A knob on a balancer's front must turn freely anticlockwise, hold against a clockwise torque of 0.93 N m even when oily (friction 0.08), and let go when the operator pushes something by hand. This part does all three. Heights count from the case's front face. The knob's hub is 32 mm in diameter and free from 0.4 to 13.7 mm; its lowest 1 mm is a tapered lead-in, so it is plain from 1.4 mm up. Around it is a rim whose inside is 27.4 mm from the axis at the flutes and whose lower edge is 3.3 mm up. Straight above the axis the case has a slot 2 mm wide, 17.5 to 23 mm out, leading into a pocket with 1.7 mm of height and room to 35 mm. Below, the face is free from the knob's edge at 31.5 mm to nuts at 54 mm. The drag on the knob should stay under 200 N mm. We build 50,000 a year.

A coil that grips the hub does the whole job: one direction loosens it, the other tightens it. I wind it from 1.6 mm spring steel wire, with a free bore 1.5 mm under the hub. Opening it takes 206,000 × 0.322 × (1/16.05 − 1/16.8) = 184 N mm, which is the drag.

There are 5.4 turns on the hub. At a friction of 0.08 they hold 184 × (e^2.7 − 1), about 2,500 N mm, against 930 needed. At 1.95 mm pitch the coil ends 13.5 mm up, just under the knob's panel.

The end nearest the face is a straight leg that enters the case's slot and takes the torque. From there the coil runs clockwise, so a clockwise load winds it tighter.

The other end drops under the rim, 1.2 mm below it and 0.6 mm from its inner edge, and rises outside as a 13 mm loop for the thumb. Pushing it starts at 184 / 39.5 = 4.7 N. At 30° the coil stands 0.25 mm off the hub. Bends have a 3.2 mm radius, twice the wire.

The model, in FreeCAD:

```python
"""Release spring, drawn as it sits on the hub. Wind it to a free bore of 30.5 mm; the loop then stands about a quarter turn further clockwise."""

import FreeCAD as App
import Part
from FreeCAD import Vector
from math import cos, radians, sin, tan

KNOB_R = 31.5
KNOB_WALL = 2
FLUTE_DEPTH = 2.1
HUB_R = 16
WIRE, WIRE_BEND = 1.6, 3.2
LOOP_R, LOOP_TOP, LOOP_BOTTOM, LEVER_H = 6.5, -33.5, -46, 1.3
COIL_TURNS, COIL_PITCH, COIL_FROM, LEG_LEAD, LEVER_LEAD, LEG_TIP, LEVER_DROP = 5.5, 1.95, 2.2, 25, 15, 29, 3.4
COIL_R = HUB_R + WIRE / 2


def polar(radius, angle, z=0):
    return Vector(radius * cos(radians(angle)), radius * sin(radians(angle)), z)


def fillet_polyline(points, radius):
    """Edges of an open polyline with every inner corner rounded."""
    edges, start = [], points[0]
    for before, corner, after in zip(points, points[1:], points[2:]):
        back, ahead = (before - corner).normalize(), (after - corner).normalize()
        half = back.getAngle(ahead) / 2
        arc_start = corner + back * (radius / tan(half))
        arc_end = corner + ahead * (radius / tan(half))
        middle = corner + (back + ahead).normalize() * (radius / sin(half) - radius)
        edges.append(Part.LineSegment(start, arc_start).toShape())
        edges.append(Part.Arc(arc_start, middle, arc_end).toShape())
        start = arc_end
    edges.append(Part.LineSegment(start, points[-1]).toShape())
    return edges


def release_path():
    """From the leg in the pocket up past the hub's lead-in, clockwise round the hub, then under the knob's rim to the loop."""
    turns, knee = COIL_TURNS - (LEG_LEAD + LEVER_LEAD) / 360, KNOB_R - KNOB_WALL - FLUTE_DEPTH - 1
    coil = Part.makeHelix(COIL_PITCH, turns * COIL_PITCH, COIL_R, 0, True)
    coil.rotate(Vector(0, 0, 0), Vector(0, 0, 1), 90 - LEG_LEAD)
    coil.translate(Vector(0, 0, COIL_FROM))
    coil_start = polar(COIL_R, 90 - LEG_LEAD, COIL_FROM)
    coil_end = polar(COIL_R, 90 - LEG_LEAD - 360 * turns, COIL_FROM + turns * COIL_PITCH)
    first, last = Vector(0, COIL_R / cos(radians(LEG_LEAD)), WIRE / 2), Vector(0, -COIL_R / cos(radians(LEVER_LEAD)), coil_end.z)
    bow, high = LOOP_BOTTOM + LOOP_R, LEVER_H + 2 * LOOP_R
    edges = fillet_polyline([Vector(0, LEG_TIP, first.z), first, coil_start - polar(1, -LEG_LEAD), coil_start], WIRE_BEND)
    edges += coil.Edges
    edges += fillet_polyline(
        [coil_end, last, Vector(0, LEVER_DROP - knee, last.z), Vector(0, -knee, LEVER_H), Vector(0, bow, LEVER_H)], WIRE_BEND
    )
    edges.append(Part.Arc(Vector(0, bow, LEVER_H), Vector(0, LOOP_BOTTOM, LEVER_H + LOOP_R), Vector(0, bow, high)).toShape())
    edges += fillet_polyline([Vector(0, bow, high), Vector(0, LOOP_TOP, high), Vector(0, LOOP_TOP, LEVER_H + WIRE)], WIRE_BEND)
    return Part.Wire(edges)


path = release_path()
diameter = WIRE

profile = Part.Wire(Part.Circle(Vector(0, LEG_TIP, WIRE / 2), Vector(0, -1, 0), diameter / 2).toShape())
wire = path.makePipeShell([profile], True, False)

result = wire
Part.show(result)
```
